The outermost glass of a camera lens, 24 mm across with a convex front of 60 mm radius, must be clamped by a piece that also forms the visible face round it. Measured forward from the start of the holder's 32 x 0.5 mm inside thread, that thread is 2.5 mm long and the crown of the glass stands at 1.9 mm; behind the start there is a free relief 0.9 mm deep. The lens looks out over 64° corner to corner and takes in a 16 mm beam, filters screw on just ahead of the holder, stray reflections must be kept down, and 20,000 a year see dry outdoor use.

This is a threaded ring, turned from 6061-T6 tube and anodised black because it sits in full view of the light.

It presses on the glass at its 20.6 mm bore, well outside the 16 mm beam. A rear recess, 24.4 mm across, fits over the rim, so only the front surface is touched. The ring's rear end has 0.9 mm of free relief behind it; it therefore tightens on the glass and never on the holder.

It is 2.5 mm high and ends flush with the holder, clear of any filter. From the bore, the front opens in a shallow cone to 27 mm. The cone is much wider than the 32° half angle of view, so it does not shade the corners.

The face has no spanner slots. A rubber ring wrench turns it, which leaves the visible surface clean.

The part in FreeCAD (millimetres):

```python
"""Name ring."""

from math import sqrt
import FreeCAD as App
import Part
from FreeCAD import Vector

FIT = 0.04
EDGE = 0.3
FINE_RELIEF = 0.9
GLASS = [(24, 60, 14.7, 1.1, 2.8, 18.2, 1.6968, 55.5, 4.5),
         (20.5, 19, -24.5, 6.2, 0, None, 1.9037, 31.3, 5.4),
         (20.5, -24.5, 135, 1.1, 9, 17.4, 1.7552, 27.5, 2.5),
         (20, -15.1, 29, 1.1, 0, 15.4, 1.9229, 20.9, 4.2),
         (20, 29, -16.5, 6.1, 0.2, None, 1.6968, 55.5, 4.2),
         (23, 0, -38.5, 2.7, 0.2, None, 1.9108, 35.3, 3.7),
         (26, 38.5, 0, 3.2, 0.2, None, 1.8467, 23.8, 3.9),
         (26, 22.7, 16.4, 3.8, 17.4, 21.4, 1.8503, 32.3, 10.2)]
FIRST_VERTEX, GLASS_BEVEL = 16, 0.2
NAME_D, NAME_BORE, NAME_CONE_D, NAME_RECESS, NAME_SEAT, NAME_TOP = 32, 20.6, 27, 24.4, 13.2, 16.6


def curved_d(n, side):
    """How wide the front (side 0) or rear (side 1) face of glass n is curved: a hollow face in air ends in a flat land."""
    d, front, rear, _, air, hollow_d, *_ = GLASS[n]
    return hollow_d if (rear > 0 and air if side else front < 0 and GLASS[n - 1][4]) else d - FIT - 2 * GLASS_BEVEL


def face_z(n, side, d=0):
    """Height of that face at diameter d."""
    vertex = FIRST_VERTEX - sum(g[3] + g[4] for g in GLASS[:n]) - side * GLASS[n][3]
    radius, d = GLASS[n][1 + side], min(d, curved_d(n, side))
    return vertex - radius * (1 - sqrt(1 - (d / 2 / radius) ** 2)) if radius else vertex


NAME_Z = NAME_SEAT + FINE_RELIEF

seat, height = face_z(0, 0, NAME_BORE) - NAME_Z, NAME_TOP - NAME_Z
profile = [(NAME_BORE / 2, seat), (NAME_RECESS / 2, seat), (NAME_RECESS / 2, 0),
           (NAME_D / 2 - EDGE, 0), (NAME_D / 2, EDGE),
           (NAME_D / 2, height - EDGE), (NAME_D / 2 - EDGE, height),
           (NAME_CONE_D / 2, height), (NAME_BORE / 2, seat + 0.4)]
wire = Part.makePolygon([Vector(x, 0, z) for x, z in profile + profile[:1]])
result = Part.Face(wire).revolve(Vector(0, 0, 0), Vector(0, 0, 1), 360)
Part.show(result)
```
